Each sprung wheel module of a heavy cart hangs from the frame by four posts. Design the piece that joins those posts to the frame. The datum is the steering axis and the frame's top plane, with x toward the cart's end.

- Welded beams stand at y = ±236 and x = 257.
- The posts are at x ±190, y ±165. Each has a 72 mm head, seated 23 mm below the top plane, with four M10 threads on a 54 mm circle. Screws go in from above.
- Each post pushes up with 12 kN at worst.
- Sheet covers lie on the top plane, so nothing may stand above it.
- A steering gearbox, y ±60 and reaching to x = -180, rises to 7 mm below the top plane. Its motor passes at x = -232.
- Hands and a cable need a 200 mm opening in the middle. A cable clip hangs by an M6 screw at x -20, y 180, or at y -180 on opposite-handed corners.
- 80 a year.

The four post seats must share one plane, and welding will spoil any plane made beforehand. So I start from 25 mm S355 plate, flush with the frame's top, and mill 76 mm seats 2 mm deep from below once the frame is welded.

The thickness also suits the screws. Their heads sink 11 mm, clear of the covers, and 12 mm of steel stays under each head.

Each side's two posts push with 24 kN, 71 mm from the beam, which makes 1.7 kN m. The weakest section runs through the middle, where 209 mm of width remains beside the 220 mm opening. Taking the edges as hinged, the stress there averages about 78 MPa. At worst the 62 mm strip between notch and opening carries its own two posts alone, 0.85 kN m, and sees about 132 MPa. Plate of this thickness yields at 345 MPa.

A notch 160 mm wide and 58 mm deep lets the gearbox rise, with 8 mm to spare at its end. The edge at x = -230 just clears the motor. The outline and both clip holes are symmetrical about x, so one laser-cut blank fits all four corners.

The model, in FreeCAD:

```python
"""Wheel plate. The origin is on the steering axis at the plate's underside, so the frame's top plane is at z = 25."""

import FreeCAD as App
import Part
from FreeCAD import Vector
from math import cos, radians, sin

CORNERS = [(1, -1), (1, 1), (-1, 1), (-1, -1)]
BOTH = (-1, 1)
BODY_X = 1660
BODY_Y = 1010
SKIN_T = 3
END_POST = 385
BEAM = (100, 150, 10, 16)
FRAME_X = BODY_X - SKIN_T
FRAME_Y = BODY_Y - SKIN_T
BAY_X, BAY_Y = FRAME_X - BEAM[0], FRAME_Y - BEAM[0]
LONG_Y = END_POST
LONG_OUT = LONG_Y + BEAM[0] / 2
BAY_MIDDLE = (LONG_OUT + BAY_Y) / 2
WHEEL_PLATE_T = 25
SPOT_FACE = 2  # the post seats are milled this deep once the frame is welded
WHEEL_X = 1300
WHEEL_Y = BAY_MIDDLE
POST_X, POST_Y, SPRING_D = 190, 165, 80
SPRING_POSTS = [(a * POST_X, b * POST_Y) for a, b in CORNERS]
POST_HEAD_D = 72
POST_PCD = 54
POST_SINK_D = 18
POST_SINK = 11
LOOP_CLIP = (-20, 195)
CLIP_TAB = 15
SCREW = {3: (3.4, 5.5, 2.5), 4: (4.5, 7, 3), 5: (5.5, 8.5, 4), 6: (6.6, 10, 5), 8: (9, 13, 6), 10: (11, 16, 8),
         12: (13.5, 18, 10), 16: (17.5, 24, 14), 20: (22, 30, 17)}
SINK = 2.24  # ISO 10642 head, in diameters


def polar(radius, angle):
    return radius * cos(radians(angle)), radius * sin(radians(angle))


def circle_of(diameter, count, start=0):
    return [polar(diameter / 2, start + 360 * k / count) for k in range(count)]


def shifted(points, x, y):
    return [(u + x, v + y) for u, v in points]


def both_halves(half):
    return half + [(x, -y) for x, y in half[::-1]]


def holes(z, points, diameter, depth):
    """Cylinders from z down to depth."""
    return [Part.makeCylinder(diameter / 2, depth, Vector(x, y, z - depth)) for x, y in points]


def screw_holes(z, points, size, depth):
    return holes(z, points, SCREW[size][0], depth)


def sinks(z, points, size):
    """90 degree countersinks, from the head's diameter at z down to the screw hole."""
    hole_r, head_r = SCREW[size][0] / 2, SINK * size / 2
    depth = head_r - hole_r
    return [Part.makeCone(hole_r, head_r, depth, Vector(x, y, z - depth)) for x, y in points]


ORIGIN = [(0, 0)]
POST_HOLES = circle_of(POST_PCD, 4, 45)
POST_SCREWS = [p for post in SPRING_POSTS for p in shifted(POST_HOLES, *post)]
FRAME_CLIP_HOLES = [(LOOP_CLIP[0], s * (LOOP_CLIP[1] - CLIP_TAB)) for s in BOTH]

x0, x1, y1, cut, top = -POST_X - SPRING_D / 2, BAY_X - WHEEL_X, BAY_Y - WHEEL_Y, 80, WHEEL_PLATE_T
notch = [(x0, 80), (-172, 80)]  # the steering gearbox rises into it
points = [Vector(x, y, 0) for x, y in both_halves([(x1, y1 - cut), (x1 - cut, y1), (x0, y1), *notch])]
plate = Part.Face(Part.makePolygon(points + points[:1])).extrude(Vector(0, 0, WHEEL_PLATE_T))

notch_x, notch_y = notch[1]
notch_corners = [e for e in plate.Edges
                 if abs(e.CenterOfMass.x - notch_x) < 0.001 and abs(abs(e.CenterOfMass.y) - notch_y) < 0.001]
plate = plate.makeFillet(10, notch_corners)

plate = plate.cut(holes(top, ORIGIN, 220, WHEEL_PLATE_T))
plate = plate.cut(screw_holes(top, POST_SCREWS, 10, WHEEL_PLATE_T))
plate = plate.cut(holes(top, POST_SCREWS, POST_SINK_D, POST_SINK))
plate = plate.cut(holes(SPOT_FACE, SPRING_POSTS, POST_HEAD_D + 4, SPOT_FACE))
plate = plate.cut(screw_holes(top, FRAME_CLIP_HOLES, 6, WHEEL_PLATE_T))
plate = plate.cut(sinks(top, FRAME_CLIP_HOLES, 6))

result = plate
Part.show(result)
```
